Top half of the body of a toy car that runs inside a clear tube. X from the tail, Y left, Z up from the seam, in mm.
- Lower shell: outline 80×23.2; lip 0.6 high, 0.65 in from the outline; 1.7×6 tapping screws from below at (4.9, ±6.2) and (64, ±7.4), heads at Z −1.
- Folding arm, 5.4 wide: stops at X 42.2 raised, and at X 6.6, Z 7.85 folded, under 10 N.
- Arm bracket: top Z 9.8, floor Z 5, screw X 52; its spring's leg bears at X 49.7.
- Charging socket: 3.6 nose, X 59.
- Switch knob: 5.1×2.6, right side, X 48.6, Z 0.95, travel 2. Its plate, 1 thick, lies inside with its outer face at Y −10.2 and its top at Z 3.6, and needs backing against a push; the switch behind it reaches Z 0.15.
- Hold down the gearbox (Z 5.8 at X 14 and 23.4, and a 2.4 stud on the left at X 37, Z 0.9) and board (Z −3.45 at X 42 and 55.8).
- Roller carrier: 45° seats at X 74.7, meeting the seam at Y ±3.96.
- Inner lights must show; 100,000 a year.

Lights that show through and 100,000 a year lead to clear ABS, injection moulded and drawn straight off the seam. Walls are 1.2 mm with 1.5 degrees of draft outside; ribs are 1.15 mm at the root with 0.6 degrees.

The arm's slot is 6.5 mm wide, 0.55 mm clear of the arm on each side and 0.2 mm clear of its pin's head. Its front end is the raised stop. At the rear a 1.2 mm ledge takes the folded tip, and it bridges the two rear screw bosses, so the 10 N goes into them.

Ribs reach down from the roof to hold gearbox and board, so neither has to be screwed to the body. A boss and a cross rib under the roof locate and key the arm bracket, and a small ramp takes the spring's leg.

The socket's nose stands in a 3.75 mm hole, so the roof takes the plug's side load off the solder joints. The nose wings that seat the carrier are cored from the seam to keep them from being solid lumps.

The model, in build123d:

```python
"""Upper shell."""

import math
from functools import cache
from build123d import *

WALL = 1.2
RIB = 1.15  # at its root
SKIN_DRAFT = 1.5
DRAFT = 0.6
RUN = 0.15  # the roof's hole is this much over the socket's nose
END_PLAY = 0.15  # over the switch and its slider
SEAT_PLAY = 0.1  # round what the shells shut in
LEAD_IN = 0.3
LENGTH = 80
HALF_WIDTH = 11.6
ROOF, ROOF_HALF, SHOULDER, EDGE_R = 11, 5.3, 6.3, 2
CEILING = ROOF - WALL
TAIL_FACET, TAIL_R = 6, 3  # the facets behind the rear corners
STEP_X, STEP, TAIL_FALL = 10, 0.6, 0.1  # the tail cap lies one step under the roof and falls away
TAIL_TOP, TAIL_EDGE_R = [(-2, 4.2), (5, 8.4, 6), (STEP_X, 9.7)], 1
ROOF_RAMP = 3.5
BULKHEAD_X = 68
POD_X, POD_TOP, POD_R = 59.5, 11.8, 4.2
BAND_HALF, NOSE_R, GUSSET = 4.3, 3, 2.5
WING_HALF, WING_TOP, WING_R = 3.1, 6.5, 1.5
WING_FOOT, WING_SEAT_TOP = 7.35, 5.1  # the wings' inner sides seat the carrier
LIP_HIGH, LIP_INSET, LIP_PLAY = 0.6, 0.65, 0.1
SLOT_HALF = 3.25
ARM_SLOT_X = (4, 42.2)
LEDGE_X, LEDGE_TOP, LEDGE_HALF = 6.6, 7.85, 5  # the folded arm's tip lands on this ledge
CAP_LINE_WIDE, CAP_LINE_DEEP, CAP_LINE_FOOT = 0.6, 0.35, 1.2  # the tail cap's step runs on down each flank as a groove
GEARBOX_RIBS_X = (14, 23.4)
BOARD_RIBS_X = (42, 55.8)
RIB_REACH = 8.9  # the side ribs stand in from the wall as far as this
SHELL_SCREWS = [(4.9, 6.2), (4.9, -6.2), (64, 7.4), (64, -7.4)]
SCREW_LENGTH = 6
PILOT_D = 1.4
BOSS_D = 3.4
CARRIER_X = 74.7
FORK_OUTER = 2.7
PIN_HEAD_HIGH = 0.35
WING_SEAT = (FORK_OUTER + SEAT_PLAY) * math.sqrt(2)  # where the plane of a wing's seat meets the seam
HINGE = (44, 7.4)
HINGE_PIN_D = 1.5
BRACKET_Z = 3.6
BRACKET_THICK = 1.4
BRACKET_SCREW_X, KEY_DEEP, PILOT_DEEP = 52, 1.5, 0.4  # the roof's boss pilots the bracket, and a rib through the boss keys it
WIRE_D = 0.7
COIL_R = 2.5
FIXED_LEG_X = 49.7
LEG_PAD = (3, 4)
BLOCK_TOP = 5.8
STUD, STUD_D = (37, 0.9), 2.4  # the gearbox's third seat, between a rib of each shell
BOARD_Z = -4.25
BOARD_THICK = 0.8
BOARD_TOP = BOARD_Z + BOARD_THICK
SWITCH_X = 48.6
SWITCH_SIZE = (8.6, 4, 3.6)
WINDOW_LONG, WINDOW_Z, WINDOW_BEVEL = 7.1, (-0.5, 2.4), 0.35
SLIDER_Z = (-2.8, 3.6)
SLIDER_Y = -10.2
SLIDER_THICK = 1
BACKING_X, BACKING_DEEP = 3.6, 2.6  # two ribs behind the slider take an inward push
SOCKET_X = 59
SOCKET_NOSE_D = 3.6
COLLAR_D = 5.8
COLLAR_HIGH = 0.5


def lean(run, angle=SKIN_DRAFT):
    """How far a drafted face leans over that run."""
    return abs(run) * math.tan(math.radians(angle))


def turned(point, angle):
    c, s = math.cos(math.radians(angle)), math.sin(math.radians(angle))
    return point[0] * c - point[1] * s, point[0] * s + point[1] * c


def side_view(y=0):
    """The XZ plane at y; it faces -Y."""
    return Plane.XZ.offset(-y)


def outline(plane, corners, inset=0):
    """A face through corners (u, v) or (u, v, radius)."""
    anticlockwise = sum(a[0] * b[1] - a[1] * b[0] for a, b in zip(corners, [*corners[1:], corners[0]])) > 0
    with BuildSketch(plane) as face:
        Polygon(*[corner[:2] for corner in corners[::1 if anticlockwise else -1]], align=None)
        for u, v, radius in (corner for corner in corners if len(corner) == 3):
            fillet(face.vertices().sort_by_distance((u, v, 0))[0], radius)
        if inset:
            offset(amount=-inset, kind=Kind.INTERSECTION)
    return face.sketch


def both_sides(corners):
    """A section's corners on the left, and their mirror images on the right."""
    return [*corners, *[(-corner[0], *corner[1:]) for corner in reversed(corners)]]


def both_flanks(corners):
    """A plan's corners on the left, and their mirror images on the right."""
    return [*corners, *[(corner[0], -corner[1], *corner[2:]) for corner in reversed(corners)]]


def block(xs, ys, zs):
    with BuildPart() as part:
        with Locations((sum(xs) / 2, sum(ys) / 2, sum(zs) / 2)):
            Box(*(abs(b - a) for a, b in (xs, ys, zs)))
    return part.part


def standing(root, tip):
    """The place at the root of a feature, with Z toward its tip, and the feature's height."""
    run = Vector(tip) - Vector(root)
    return Plane(root, x_dir=(0, 1, 0) if run.X else (1, 0, 0), z_dir=run).location, run.length


def post(root, tip, d, draft=DRAFT):
    """A round post or core pin of diameter d at its root."""
    place, high = standing(root, tip)
    with BuildPart() as part:
        with BuildSketch():
            Circle(d / 2)
        extrude(amount=high, taper=draft)
    return place * part.part


def pin_hole(mouth, floor, d, draft=0):
    """A bore with a lead-in at its mouth."""
    place, deep = standing(mouth, floor)
    with BuildPart() as part:
        section = [(0, 0), (d / 2 + 0.6 * LEAD_IN, 0), (d / 2, LEAD_IN), (d / 2 - lean(deep, draft), deep), (0, deep)]
        revolve(outline(Plane.XZ, section), Axis.Z)
    return place * part.part


def blade(root, tip, long, wide, draft=DRAFT):
    """A drafted rib, long by wide at its root."""
    place, high = standing(root, tip)
    with BuildPart() as part:
        with BuildSketch():
            Rectangle(abs(long), abs(wide))
        extrude(amount=high, taper=draft)
    return place * part.part


def rib(xs, ys, root, tip):
    """A rib that stands along Z; xs and ys bound its root."""
    x, y = sum(xs) / 2, sum(ys) / 2
    return blade((x, y, root), (x, y, tip), xs[1] - xs[0], ys[1] - ys[0])


def about(middle, size):
    return middle - size / 2, middle + size / 2


def plan(inset=0):
    """The outline of the seam, with the faceted tail and the round corners of the bumper."""
    return outline(Plane.XY, both_flanks([(0, HALF_WIDTH - TAIL_FACET, TAIL_R), (TAIL_FACET, HALF_WIDTH, TAIL_R), (LENGTH, HALF_WIDTH, NOSE_R)]), inset)


def bulkhead_corner(z):
    return BULKHEAD_X - lean(z), z


@cache
def upper_hull(inset=0):
    """Cabin, tail cap and shoulder pods, or the room inside them."""
    shoulder_y = HALF_WIDTH - lean(SHOULDER)
    slope = (ROOF - SHOULDER) / (shoulder_y - ROOF_HALF)
    keel = (HALF_WIDTH + lean(ROOF), -ROOF)
    with BuildPart() as tail:
        extrude(plan(inset / math.cos(math.radians(SKIN_DRAFT))), amount=ROOF + 1, taper=SKIN_DRAFT)
        gable = both_sides([(LENGTH / 4, -ROOF), (LENGTH / 4, ROOF - STEP - slope * (LENGTH / 4 - ROOF_HALF)), (1, ROOF - STEP + slope * (ROOF_HALF - 1))])
        extrude(outline(Plane.YZ.offset(STEP_X), gable, inset), amount=2 * STEP_X, dir=(1, 0, TAIL_FALL), both=True, mode=Mode.INTERSECT)
        front = STEP_X + 2 * inset
        cap = [(TAIL_TOP[0][0], -ROOF), *TAIL_TOP[:2], (front, TAIL_TOP[2][1] + inset / 2), (front, -ROOF)]
        extrude(outline(side_view(), cap, inset), amount=LENGTH / 4, both=True, mode=Mode.INTERSECT)
        if not inset:
            fillet([edge for edge in tail.edges() if edge.bounding_box().min.Z > 1 and edge.bounding_box().min.X < STEP_X - 1], TAIL_EDGE_R)
    with BuildPart() as pod:
        section = [keel, (HALF_WIDTH - lean(POD_TOP), POD_TOP, POD_R), (ROOF_HALF + 1, POD_TOP, 1.5), (ROOF_HALF - 2.6, CEILING - 0.6), (ROOF_HALF - 2.6, -ROOF)]
        extrude(outline(Plane.YZ, section, inset), amount=LENGTH)
        ends = [(POD_X - lean(ROOF), -ROOF), (POD_X + lean(POD_TOP + 1), POD_TOP + 1), bulkhead_corner(POD_TOP + 1), (BULKHEAD_X + lean(ROOF), -ROOF)]
        extrude(outline(side_view(), ends, inset), amount=LENGTH / 4, both=True, mode=Mode.INTERSECT)
    with BuildPart() as hull:
        extrude(outline(Plane.YZ, both_sides([keel, (shoulder_y, SHOULDER, EDGE_R), (ROOF_HALF, ROOF, EDGE_R)]), inset), amount=LENGTH)
        profile = [(STEP_X, -ROOF), (STEP_X, ROOF - STEP), (STEP_X + 2 * ROOF_RAMP, ROOF + STEP), (STEP_X + 2 * ROOF_RAMP, POD_TOP + 1), bulkhead_corner(POD_TOP + 1), (BULKHEAD_X + lean(ROOF), -ROOF)]
        extrude(outline(side_view(), profile, inset), amount=LENGTH / 4, both=True, mode=Mode.INTERSECT)
        add([tail.part, pod.part, mirror(pod.part, Plane.XZ, mode=Mode.PRIVATE)])
        split(bisect_by=Plane.XY)
    return hull.part


@cache
def nose():
    """Half of the bumper band, with the two wings that cover the roller pins' heads; it stands on the seam."""
    inner_y, inner_x = HALF_WIDTH - WALL - lean(BAND_HALF), LENGTH - WALL - lean(BAND_HALF)
    with BuildPart() as wing:
        knee, relief = WING_FOOT + lean(BAND_HALF), WING_SEAT + PIN_HEAD_HIGH * math.sqrt(2)
        section = [(WING_FOOT, 0), (knee, knee - WING_SEAT), (WING_SEAT_TOP + WING_SEAT, WING_SEAT_TOP), (WING_SEAT_TOP + relief, WING_SEAT_TOP),
                   (WING_TOP + relief, WING_TOP), (HALF_WIDTH + 1, WING_TOP), (HALF_WIDTH + 1, 0)]
        extrude(outline(Plane.YZ.offset(CARRIER_X), section), amount=WING_HALF + 1, both=True)
        ear = both_sides([(WING_HALF + lean(WING_TOP), 0), (WING_HALF, WING_TOP, WING_R)])
        extrude(outline(side_view().shift_origin((CARRIER_X, 0, 0)), ear), amount=LENGTH / 4, both=True, mode=Mode.INTERSECT)
    with BuildPart() as opening:
        flare = lean(ROOF, DRAFT)
        extrude(outline(Plane.XY, both_flanks([(POD_X, inner_y + flare), (inner_x + flare, inner_y + flare, NOSE_R - WALL)])), amount=ROOF + 1, taper=DRAFT)
        mirror(about=Plane.XY.offset(ROOF / 2), mode=Mode.REPLACE)
    with BuildPart() as part:
        start = BULKHEAD_X - WALL / 2
        profile = [(start, 0), (start, SHOULDER - 0.6), (BULKHEAD_X, SHOULDER - 0.6), (BULKHEAD_X + GUSSET, BAND_HALF), (LENGTH + 1, BAND_HALF), (LENGTH + 1, 0)]
        extrude(outline(side_view(), profile), amount=LENGTH / 4, both=True)
        add(opening.part, mode=Mode.SUBTRACT)
        add([wing.part, mirror(wing.part, Plane.XZ, mode=Mode.PRIVATE)])
        extrude(plan(), amount=ROOF, taper=SKIN_DRAFT, mode=Mode.INTERSECT)
    return part.part


@cache
def wing_hollows():
    # The wings are cored from the seam
    with BuildPart() as hollows:
        add(rib(about(CARRIER_X, 2 * WING_HALF - 2), (WING_FOOT + 1, HALF_WIDTH - WALL), 0, BAND_HALF))
        split(bisect_by=Plane((0, WING_SEAT + math.sqrt(2), 0), z_dir=(0, 1, -1)))
        mirror(about=Plane.XZ)
    return hollows.part


def seam_ring(outer, inner, high):
    """A ring on the seam between two insets, all the way round."""
    with BuildPart() as ring:
        extrude(plan(outer), amount=high)
        extrude(plan(inner), amount=high, mode=Mode.SUBTRACT)
    return ring.part


def switch_window():
    """With a bevel round its outside."""
    middle, high = sum(WINDOW_Z) / 2, WINDOW_Z[1] - WINDOW_Z[0]
    with BuildPart() as window:
        add(block(about(SWITCH_X, WINDOW_LONG), (-HALF_WIDTH - 1, SLIDER_Y), WINDOW_Z))
        add(blade((SWITCH_X, WINDOW_BEVEL - HALF_WIDTH, middle), (SWITCH_X, -HALF_WIDTH - 1, middle), WINDOW_LONG, high, -45))
    return window.part


def toward_facet(x, y, radius):
    """A rear screw's boss in plan, run out into the facet behind it."""
    side = math.copysign(1, y)
    with BuildSketch() as boss:
        with Locations((x - radius, y + side * radius)):
            SlotCenterToCenter(2 * radius * math.sqrt(2), 2 * radius, rotation=-side * 45)
    return boss.sketch


@cache
def upper_skin():
    with BuildPart() as skin:
        add([upper_hull(), nose()])
        add(post((SOCKET_X, 0, ROOF - WALL / 2), (SOCKET_X, 0, ROOF + COLLAR_HIGH), COLLAR_D, 10))
        pocket = [(ARM_SLOT_X[0], LEDGE_TOP), (LEDGE_X, LEDGE_TOP), (LEDGE_X + 1, ROOF), (ARM_SLOT_X[0], ROOF)]
        extrude(outline(side_view(), pocket), amount=SLOT_HALF, both=True, mode=Mode.SUBTRACT)
        for side in (1, -1):
            add(rib(about(STEP_X, CAP_LINE_WIDE), (side * (HALF_WIDTH - CAP_LINE_DEEP - lean(SHOULDER)), side * (HALF_WIDTH + 1)), ROOF, CAP_LINE_FOOT), mode=Mode.SUBTRACT)
    return skin.part


@cache
def make_upper_shell():
    top, boss_d = POD_TOP, BOSS_D + 2 * lean(POD_TOP, DRAFT)
    bracket_boss = (BRACKET_SCREW_X, 0, BRACKET_Z + BRACKET_THICK - PILOT_DEEP)
    with BuildPart() as inside:
        for x, y in SHELL_SCREWS:
            if x < STEP_X:
                with BuildSketch(Plane.XY.offset(top)):
                    add(toward_facet(x, y, boss_d / 2))
                extrude(amount=-top, taper=DRAFT)
            else:
                add(post((x, y, top), (x, y, 0), boss_d))
        for side in (1, -1):
            for x in GEARBOX_RIBS_X:  # they hold the gearbox down
                add(rib(about(x, RIB), (side * (SLOT_HALF + 0.1), side * HALF_WIDTH), top, BLOCK_TOP + SEAT_PLAY))
            for x in BOARD_RIBS_X + (GEARBOX_RIBS_X if side < 0 else GEARBOX_RIBS_X[:1]):
                add(rib(about(x, RIB), (side * RIB_REACH, side * HALF_WIDTH), top, LIP_HIGH + 2 * LIP_PLAY))
        add(rib(about(STUD[0], RIB), (RIB_REACH, HALF_WIDTH), top, STUD[1] + STUD_D / 2 + SEAT_PLAY))
        add(rib(about(BOARD_RIBS_X[1], RIB), (-HALF_WIDTH, HALF_WIDTH), top, CEILING - 2 * WALL))
        add(post((BRACKET_SCREW_X, 0, top), bracket_boss, BOSS_D + 2 * lean(top - bracket_boss[2], DRAFT)))
        add(rib(about(BRACKET_SCREW_X, RIB), (-HALF_WIDTH, HALF_WIDTH), top, CEILING - KEY_DEEP))
        pad_x, pad_z = FIXED_LEG_X - LEG_PAD[0], CEILING - lean(LEG_PAD[0], COIL_START - 90)  # the spring's leg lies along this ramp
        extrude(outline(side_view(), [(pad_x, pad_z), (FIXED_LEG_X, CEILING), (FIXED_LEG_X, top), (pad_x, top)]), amount=LEG_PAD[1] / 2, both=True)
        for x in about(SWITCH_X, 2 * BACKING_X):
            back = SLIDER_Y + SLIDER_THICK
            add(rib(about(x, RIB), (back + BACKING_DEEP, -HALF_WIDTH), top, SLIDER_Z[1] + END_PLAY))
            backing = rib(about(x, RIB), (back + BACKING_DEEP, back), top, BOARD_TOP + SWITCH_SIZE[2] + END_PLAY)
            add(split(backing, Plane((x, back, BOARD_TOP + SWITCH_SIZE[2] + 2 * LEAD_IN), z_dir=(0, 1, 1)), mode=Mode.PRIVATE))
        ledge = [(0, LEDGE_TOP - WALL), (LEDGE_X - WALL / 2, LEDGE_TOP - WALL), (LEDGE_X, LEDGE_TOP - WALL / 2), (LEDGE_X, top), (0, top)]
        extrude(outline(side_view(), ledge), amount=LEDGE_HALF, both=True)  # it bridges the two rear bosses
        add(upper_hull(WALL / 2), mode=Mode.INTERSECT)
    with BuildPart() as shell:
        add(upper_skin())
        add([upper_hull(WALL), wing_hollows()], mode=Mode.SUBTRACT)
        add(inside.part)
        add(seam_ring(LIP_INSET - LIP_PLAY, WALL + 0.2, LIP_HIGH + LIP_PLAY) & block((-1, POD_X + 0.2), (-LENGTH, LENGTH), (0, ROOF)), mode=Mode.SUBTRACT)
        for side in (1, -1):
            for x in BOARD_RIBS_X:  # legs that hold the board down
                leg = rib(about(x, RIB), (side * RIB_REACH, side * (HALF_WIDTH - WALL - 0.1)), top, BOARD_TOP + SEAT_PLAY)
                add(split(leg, Plane.XY.offset(SHOULDER - 2), Keep.BOTTOM, mode=Mode.PRIVATE))
        add([block((x, ARM_SLOT_X[1]), (-SLOT_HALF, SLOT_HALF), (z, top)) for x, z in ((ARM_SLOT_X[0], LEDGE_TOP), (LEDGE_X, LEDGE_TOP - WALL))], mode=Mode.SUBTRACT)
        add(switch_window(), mode=Mode.SUBTRACT)
        add(pin_hole((SOCKET_X, 0, CEILING), (SOCKET_X, 0, top), SOCKET_NOSE_D + RUN), mode=Mode.SUBTRACT)  # the roof takes the plug's side load off the socket's joints
        for x, y in SHELL_SCREWS:
            add(pin_hole((x, y, 0), (x, y, SCREW_LENGTH + (0.3 if x < STEP_X else 3)), PILOT_D, DRAFT), mode=Mode.SUBTRACT)
        add(pin_hole(bracket_boss, (BRACKET_SCREW_X, 0, BRACKET_Z + SCREW_LENGTH + 0.55), PILOT_D, DRAFT), mode=Mode.SUBTRACT)
    return shell.part


def from_hinge(x, z, angle=0):
    dx, dz = turned((x, z), angle)
    return HINGE[0] + dx, HINGE[1] + dz


COIL = from_hinge(0, (HINGE_PIN_D + WIRE_D) / 2 - COIL_R)


def coil_tangent(point, hand):
    """The angle about the coil at which a straight leg through that point meets it."""
    dx, dz = point[0] - COIL[0], point[1] - COIL[1]
    return math.degrees(math.atan2(dz, dx) + hand * math.acos(COIL_R / math.hypot(dx, dz)))


FIXED_LEG_TIP = Vector(FIXED_LEG_X, CEILING - WIRE_D / 2)
COIL_START = coil_tangent((FIXED_LEG_TIP.X, FIXED_LEG_TIP.Y), 1)

result = make_upper_shell()
```
